If a robot's turntable runs past its range at full speed, a pin in the fixed base must take up 370 J and may be ruined in doing so. It stands upright in a boss with a reamed hole, 20 mm across and 40 mm deep, and an M8 set screw holds it from the side. A block on the turntable strikes it squarely between 47 and 73 mm above the boss, through a rubber sleeve of 26 mm outside. Other parts of the turntable sweep past 84 mm above the boss. The boss is of cast iron and must survive, and the pin must come out for replacement. It stands in the open in a dusty hall. 1,000 a year, plus spares.

The pin works by bending, so it needs strength and the ductility to yield without snapping. Quenched and tempered 42CrMo4 has both. A hardened dowel could break.

With a yield of 750 MPa, a 20 mm pin bends at 750 × 20³/6 = 1,000 N m. It takes up 370 J in 0.37 rad, about 21°. As the pin leans away, the block bears on it with its lower edge, 47 mm up, and pushes with about 21 kN. The hole must hold the moment too, on two zones about 27 mm apart, so the iron at its mouth takes about 65 kN. But 750 MPa is the least yield, and steel bent this far hardens toward its tensile strength, which may be 1,200 MPa, so the wall round the hole must be sized for about 105 kN. A 25 mm pin would bend less but push with nearly twice the force on the iron.

It is 120 mm long: 40 in the hole and 80 above, which covers the block's full height and stays 4 mm under what sweeps past. The diameter is ground to 19.96 mm so that it slides into the reamed hole. Bright bar is cut to length, and both ends get a 1 mm chamfer to enter the hole and the sleeve. It is plain otherwise, as a groove or step would gather the bending in one place. Blackening slows rust.

The part in CadQuery (millimetres):

```python
"""Stop pin. It stands on z = 0, the floor of its hole; the top of the boss is at z = 40."""

import cadquery as cq

LEAD = 1  # lead-in chamfer
PLAY = 0.04  # off the diameter of a pilot
STOP_PIN_D = 20
STOP_PIN_L = 120

result = (
    cq.Workplane("XY")
    .circle((STOP_PIN_D - PLAY) / 2)
    .extrude(STOP_PIN_L)
    .faces("<Z or >Z")
    .edges()
    .chamfer(LEAD)
)
```
